At the top of a forklift's inner mast, each lift chain runs over a sheave on a short stub. The part wanted here holds the stub under the mast's head plate.

- Head plate: flat underside, 66 mm above the sheave's axis.
- Stub: 45 mm shank that passes right through the part, with a 56 mm head, 8 mm thick, welded on the far side.
- The chain runs 23 mm in front of the near face and pulls down with 22 kN.
- At full lift a carriage plate passes 47 mm behind the near face; the stub's head must clear it too.
- Outdoor use, painted with the mast.
- Two per truck, 400 a year.

Of the 47 mm behind the near face, the stub's head takes 8. A 31.75 mm plate leaves 7 mm of clearance, and is cut by plasma from S355.

The chain hangs to one side, so the lug bends as well as pulls. From its mid-plane the lever is 39 mm: 22 kN × 39 = 0.86 kN m. Across the bore 55 mm of the 100 mm width remains. If that section took it all, it would see about 93 MPa of bending and 13 MPa of tension, well under the 345 of S355 at this thickness.

The width of 100 mm leaves 22 mm round the stub's head for its weld, and gives a long seam under the head plate. The lower end is rounded.

The 45 mm hole is cut undersize and then bored, because it sets the sheave's line. One mouth has a 1 mm lead-in for the shank.

The part in CadQuery (millimetres):

```python
"""Sheave lug."""

import cadquery as cq

T32 = 31.75
LEAD_IN = 1  # chamfer at the mouth of a seat
RAIL_LENGTH = 1917
INNER_RAIL_Z = 123
HEAD_Z = INNER_RAIL_Z + RAIL_LENGTH
SHEAVE_HOLE = 45
SHEAVE_LUG_R = 50
SHEAVE_Z = 1974

r = SHEAVE_LUG_R
top = HEAD_Z - SHEAVE_Z

result = (
    cq.Workplane("XZ")
    .center(0, (top - r) / 2)
    .rect(2 * r, top + r)
    .extrude(T32 / 2, both=True)
    .faces(">Y")
    .workplane(origin=(0, 0, 0))
    .hole(SHEAVE_HOLE)
    .faces(">Y")
    .edges("%CIRCLE")
    .chamfer(LEAD_IN)
    .edges("|Y and <Z")
    .fillet(r - 2)
)
```
